- Job: pass a servo motor's torque to the large gear at the base of a robot arm.
- Motor shaft: 19 mm, ending 45 mm from the motor's face (the datum), with a 6 mm key whose top is 12 mm from the axis. The motor's pilot and seal fill the first 3 mm.
- Mating gear: 72 teeth, module 2, 20°, 18 mm wide, from 24 to 42 mm off the face, on an axis 94 mm away. Its teeth are thinned by 0.08 mm. Centres may come out 0.09 mm short.
- Motor and pinion go in together through a 56 mm hole, 50 mm deep.
- Torque 11.5 N m at the peak, reversing; 3,530 rpm; in grease.
- Yearly need: 300.

The centres and the gear fix 22 teeth. The tooth force is 11.5 / 0.022 = 523 N, so bending is mild. Wear is what counts: the pitch line runs at 8 m/s, and each tooth here meets the gear 3.3 times as often as a tooth of the gear does. I therefore hob it from 16MnCr5 and case-harden the teeth, then grind the bore.

Quenching can make the teeth grow. With 0.08 mm off this pinion too, the pair closes at a centre loss of 0.22 mm. The seats may take 0.09, and 0.13 remains for growth.

The teeth are 20 mm long, 1 mm past the gear on each side. The 36 mm hub is smaller than the 39 mm root circle, so the hob runs out freely. An M6 set screw in the hub presses on the key and ends flush. The tip circle of 48 mm passes the hole with 4 mm all round.

CAD program (CadQuery, mm):

```python
"""Pinion. z = 0 is the hub's end, 5 mm off the motor's face; z runs away from the motor."""

import math
import cadquery as cq

LEAD = 0.5
SHAFT, KEY = 19, 6  # the servo motor
GEAR_MODULE = 2
PINION_TEETH = 22
GEAR_W = 18
BACKLASH = 0.08


def polar(r, angle):
    return r * math.cos(math.radians(angle)), r * math.sin(math.radians(angle))


def gear_outline(teeth, z):
    """Involute teeth at 20 degrees, the first one on +x."""
    pitch = GEAR_MODULE * teeth / 2
    base, root, tip = pitch * math.cos(math.radians(20)), pitch - 1.25 * GEAR_MODULE, pitch + GEAR_MODULE

    def half(r):
        a = math.acos(min(base / r, 1))
        return math.degrees((math.pi * GEAR_MODULE - 2 * BACKLASH) / 4 / pitch + math.tan(math.radians(20)) - math.radians(20) - math.tan(a) + a)

    middle = (base + tip) / 2
    outline = cq.Workplane("XY", origin=(0, 0, z))
    for k in range(teeth):
        at = 360 * k / teeth
        start = polar(root, at - half(base))
        outline = outline.lineTo(*start) if k else outline.moveTo(*start)
        outline = (
            outline.lineTo(*polar(base, at - half(base)))
            .threePointArc(polar(middle, at - half(middle)), polar(tip, at - half(tip)))
            .lineTo(*polar(tip, at + half(tip)))
            .threePointArc(polar(middle, at + half(middle)), polar(base, at + half(base)))
            .lineTo(*polar(root, at + half(base)))
        )
    return outline.close()


PINION_HUB, PINION_L = 18, GEAR_W + 20

inner = SHAFT / 2
key_top = (SHAFT + KEY - 1) / 2

pinion = (
    cq.Workplane("XY")
    .circle(PINION_HUB)
    .extrude(PINION_HUB)
    .union(gear_outline(PINION_TEETH, PINION_HUB).extrude(PINION_L - PINION_HUB))
    .cut(cq.Workplane("XY").circle(inner).extrude(PINION_L))
)
pinion = pinion.faces("<Z").edges().chamfer(LEAD)
pinion = pinion.edges(cq.selectors.NearestToPointSelector((0, 0, PINION_L))).chamfer(LEAD)

# M6 thread at its major diameter
thread = cq.Workplane("YZ", origin=(PINION_HUB, 0, PINION_HUB / 2)).circle(6 / 2).extrude(-(PINION_HUB - inner + 1))

# DIN 6885 keyway toward +x
keyway = cq.Workplane("XY").box(key_top + 0.3, KEY, PINION_L, centered=(False, True, False))

result = pinion.cut(thread).cut(keyway)
```
